- Lid over the battery opening of a small survey boat; opened by hand on the bank, several times a day.
- Datum: centre of the opening, on the deck's surface.
- Coaming: 228 × 198 mm at the deck with corners of 18 mm radius, 11 mm high, its sides leaning in 5°.
- Six M6 hand knobs at (±137, 0) and (±75, ±120) mm. They pull the lid onto stops 3.3 mm above the deck.
- A 5 mm sponge seal, glued under the lid, runs round outside the coaming and is squeezed to 3.3 mm against the deck.
- A buoyancy block of 196 × 166 × 22 mm hangs inside the lid, through a 210 × 180 mm opening.
- Rain, waves over the deck, sun.
- It should fit either way round.
- 40 a year.

Crews will drop this lid on in a hurry, so it is symmetrical end to end and side to side, knob holes included.

It is vacuum-formed from 3 mm ASA. The raised pan measures 242 × 208 mm at deck level, with the coaming's own 5° draft. That leaves 4 mm round the coaming at the ends and 2 mm at the sides. Its top stands 18 mm above the deck, so the inside clears the coaming by 4 mm.

Round the pan runs a flat rim, 264 × 230 mm, which presses the sponge. The knobs lie outside the seal, in ears of 16 mm radius, so their 6.6 mm holes can't leak into the boat. The metal stops set the squeeze at a third of the sponge's thickness, however hard the knobs are turned.

The pan's 7 mm edge radius helps the sheet to form with less thinning there. At its foot the sheet couldn't follow a sharp corner soundly, and could crack there. So the bend into the rim has a radius of 3 mm on top and 6 mm underneath; that still leaves almost 9 mm of flat rim for the sponge.

The part in CadQuery (millimetres):

```python
"""Hatch, as it lies on the boat: x forward, y to port, z up. The brief's datum is at (624, 0, 180)."""

import math
import cadquery as cq

CLEAR = {3: 3.4, 4: 4.5, 6: 6.6, 8: 8.4, 12: 12.2, 16: 16.25}  # clearance holes by thread
DECK_Z = 180
EDGE_R = 7
FOOT_R = 3  # the pan's bend into the rim, on top; underneath it is larger by the sheet's thickness
HATCH_T = 3
HATCH_X, HATCH_L, HATCH_W, HATCH_TOP, HATCH_R, HATCH_DRAFT = 624, 242, 208, 198, 22, 5
RIM_W, EAR_R = 11, 16
KNOB_SPOTS = [(-137, 0), (137, 0), (-75, -120), (75, -120), (-75, 120), (75, 120)]
GASKET_GAP = 3.3
HATCH_Z = DECK_Z + GASKET_GAP
KNOB_THREAD = 6


def tand(angle):
    return math.tan(math.radians(angle))


def pad(length, width, radius, at=(0, 0, 0)):
    return cq.Sketch().rect(length, width).vertices().fillet(radius).reset().moved(cq.Location(at))


def pan(length, width, radius, low, top, inset):
    """The raised part of the hatch, so far inside its outer skin, with draft and a round edge."""
    shrink = lambda z: inset + (z - DECK_Z) * tand(HATCH_DRAFT)
    sections = [
        pad(length - 2 * shrink(z), width - 2 * shrink(z), radius - shrink(z), (HATCH_X, 0, z))
        for z in (low, top - inset)
    ]
    return (
        cq.Workplane("XY")
        .placeSketch(*sections)
        .loft(ruled=True)
        .faces(">Z")
        .edges()
        .fillet(EDGE_R - inset)
    )


KNOBS = [(HATCH_X + x, y) for x, y in KNOB_SPOTS]


def hatch_rim():
    rim = (
        cq.Workplane("XY", origin=(0, 0, HATCH_Z))
        .placeSketch(pad(HATCH_L + 2 * RIM_W, HATCH_W + 2 * RIM_W, HATCH_R + RIM_W, (HATCH_X, 0, 0)))
        .extrude(HATCH_T)
    )
    for x, y in KNOBS:
        ear = (
            cq.Workplane("XY", origin=(x, y, HATCH_Z))
            .transformed(rotate=(0, 0, math.degrees(math.atan2(-y, HATCH_X - x))))
            .circle(EAR_R)
            .extrude(HATCH_T)
        )
        rim = rim.union(ear)

    # the corners where the ears meet the rim
    def at_ear(edge):
        c = edge.Center()
        return any(math.hypot(c.x - x, c.y - y) < EAR_R + 0.1 for x, y in KNOBS)

    return rim.edges("|Z").filter(at_ear).fillet(6)


hatch = hatch_rim().union(pan(HATCH_L, HATCH_W, HATCH_R, HATCH_Z + 1, HATCH_TOP, 0))
rim_top = hatch.faces("|Z").faces(">Z[-2]").val()
hatch = hatch.newObject(rim_top.innerWires()[0].Edges()).fillet(FOOT_R)

hatch = hatch.cut(pan(HATCH_L, HATCH_W, HATCH_R, HATCH_Z - 1, HATCH_TOP, HATCH_T))
rim_bottom = hatch.faces("|Z").faces("<Z").val()
hatch = hatch.newObject(rim_bottom.innerWires()[0].Edges()).fillet(FOOT_R + HATCH_T)

hatch = (
    hatch.copyWorkplane(cq.Workplane("XY", origin=(0, 0, HATCH_TOP)))
    .pushPoints(KNOBS)
    .hole(CLEAR[KNOB_THREAD])
)

result = hatch
```
